The gearbox at the end of each drone arm is open underneath and needs a lid against grit, 400,000 a year. From the rotor's axis and the housing's rim: the housing is round, 13.3 mm in radius, and tapers inboard to about 16 mm wide at 22.3 mm, where a shallow curve closes it at 23.9 mm; its wall is 1 mm thick. It has bosses with 1.1 mm pilots, flush with the rim, 12.5 mm inboard and 8.9 mm each side. A 5 g motor, 8.5 mm in diameter, is pushed in from below 13.6 mm inboard; its lower face lies 3.4 mm above the rim, and hard landings can work it down. Its pinion, 2.3 mm in radius, and the hub of the rotor's wheel, 2.1 mm in radius, both end 0.3 mm above the rim and may carry small moulding marks; the wheel's teeth end 0.6 mm above it. On two arms the ground is 6 mm below the rim. On the others the lid's side slides over the edge of a deck 1.3 mm below the rim.

A flat 1 mm plate with the housing's outline closes the gearbox. It is moulded in ABS and held by two 1.4 mm tapping screws. Two lips, 1.2 mm high, stand inside the housing's wall and locate it.

The motor is only a push fit, so a post of 3 x 1.2 mm rises 3.4 mm to its lower face and keeps it from creeping out. It stands 2.8 mm from the motor's axis and so clears the pinion by 0.5 mm.

A plain plate would leave only 0.3 mm under the pinion and the wheel's hub, too little for a moulding mark. Two dimples, 5 mm wide and 0.5 mm deep, make that 0.8 mm. They stand out underneath by the same 0.5 mm, which keeps the plate's thickness and leaves 4.5 mm to the ground. The lower edge is bevelled by 0.6 mm, so that it rides up the deck's edge when the arm folds.

The model, in OpenSCAD:

```openscad
// Gear cover.

$fn = 96;

WALL = 1.0;
DRAFT = 1.0;
SMALL_CLEAR = 1.6;
POD = [[-24.6, 0, 18], [-22.3, 8.1, 1.5], [-7.2, 13.3, 4], [13.3, 13.3, 13.2]];  // x, y, corner radius
POD_SCREW = [-12.5, 8.9];
DIMPLE_D = 5.0;
DIMPLE_H = 0.5;
DIMPLE_DRAFT = 15.0;
MOTOR_Z = 4.4;
CENTRES = 13.6;
CHAMFER = 0.6;

MOTOR_AT = [-CENTRES, 0];
DIMPLES = [MOTOR_AT, [0, 0]];

ARC_STEPS = 48;
eps = 0.1;

// A whole plan from the half on the +y side.
function across_y(half) = concat(
    half,
    [for (k = [len(half) - 1 : -1 : 0]) if (half[k][1] != 0) [half[k][0], -half[k][1], half[k][2]]]
);

function xy(c) = [c[0], c[1]];
function unit(v) = v / norm(v);

// The arc that rounds corner p between its neighbours with radius r, drawn in by inset.
function corner_arc(p, before, after, r, inset) =
    let (
        run_in = unit(p - before),
        run_out = unit(after - p),
        turn = atan2(cross(run_in, run_out), run_in * run_out),
        start = atan2(run_in[1], run_in[0]) + 90,
        centre = p + r * (run_out - run_in) / abs(cross(run_in, run_out))
    )
    [for (i = [0 : ARC_STEPS])
        let (a = start + turn * i / ARC_STEPS)
        centre + (r - inset) * [cos(a), sin(a)]];

// The points of a convex plan through clockwise corners, drawn in by inset.
function outline(corners, inset = 0) =
    let (n = len(corners))
    [for (k = [0 : n - 1])
        each corner_arc(
            xy(corners[k]),
            xy(corners[(k + n - 1) % n]),
            xy(corners[(k + 1) % n]),
            corners[k][2],
            inset
        )];

// The plate narrows downwards by the draft angle and is chamfered around its underside.
module pod_plate() {
    corners = across_y(POD);
    chamfer_z = CHAMFER * cos(DRAFT);
    levels = [  // z, inset
        [0, WALL * tan(DRAFT) + CHAMFER],
        [chamfer_z, (WALL - chamfer_z) * tan(DRAFT)],
        [WALL, 0]
    ];
    n = len(corners) * (ARC_STEPS + 1);
    last = len(levels) - 1;

    polyhedron(
        points = [for (level = levels) for (p = outline(corners, level[1])) [p[0], p[1], level[0]]],
        faces = concat(
            [[for (i = [n - 1 : -1 : 0]) i]],
            [for (j = [0 : last - 1]) for (i = [0 : n - 1])
                let (next = (i + 1) % n)
                [j * n + i, j * n + next, (j + 1) * n + next, (j + 1) * n + i]],
            [[for (i = [0 : n - 1]) last * n + i]]
        )
    );
}

// A drafted block that has its size at z = 0, rooted eps below.
module pad(size, h, angle = DRAFT) {
    base = size + 2 * eps * tan(angle) * [1, 1];
    top = size - 2 * h * tan(angle) * [1, 1];
    translate([0, 0, -eps])
        linear_extrude(height = h + eps, scale = [top[0] / base[0], top[1] / base[1]])
            square(base, center = true);
}

// A rib from a to b.
module strip(a, b, width, h) {
    run = b - a;
    translate((a + b) / 2)
        rotate(atan2(run[1], run[0]))
            pad([norm(run), width], h);
}

// A cone that has its diameter at z = 0 and narrows downwards, continued eps above.
module pin(d, h, angle) {
    translate([0, 0, -h])
        cylinder(h = h + eps, r1 = d / 2 - h * tan(angle), r2 = d / 2 + eps * tan(angle));
}

// Closed against grit, with two locating lips and a post that keeps the motor in; its bevel rides up the deck's edge.
// The rotor's axis is z, and inboard is -x. The plate's underside lies on z = 0, the housing's rim on z = 1.
module gear_cover() {
    difference() {
        union() {
            pod_plate();

            translate([-CENTRES - 3.4, 0, WALL])
                pad([1.2, 3], MOTOR_Z - WALL);

            for (side = [0, 1])
                mirror([0, side, 0])
                    translate([0, 0, WALL])
                        strip([-19.4, 7.5], [-15.6, 8.77], 0.9, 1.2);

            // Dimples clear the shafts' ends and the gate marks of pinion and wheel
            for (p = DIMPLES)
                translate(p)
                    pin(DIMPLE_D + 2 * WALL, DIMPLE_H, DIMPLE_DRAFT);
        }

        for (side = [-1, 1])
            translate([POD_SCREW[0], side * POD_SCREW[1], -eps])
                cylinder(h = WALL + 2 * eps, d = SMALL_CLEAR);

        for (p = DIMPLES)
            translate([p[0], p[1], WALL])
                pin(DIMPLE_D, DIMPLE_H, DIMPLE_DRAFT);
    }
}

gear_cover();
```
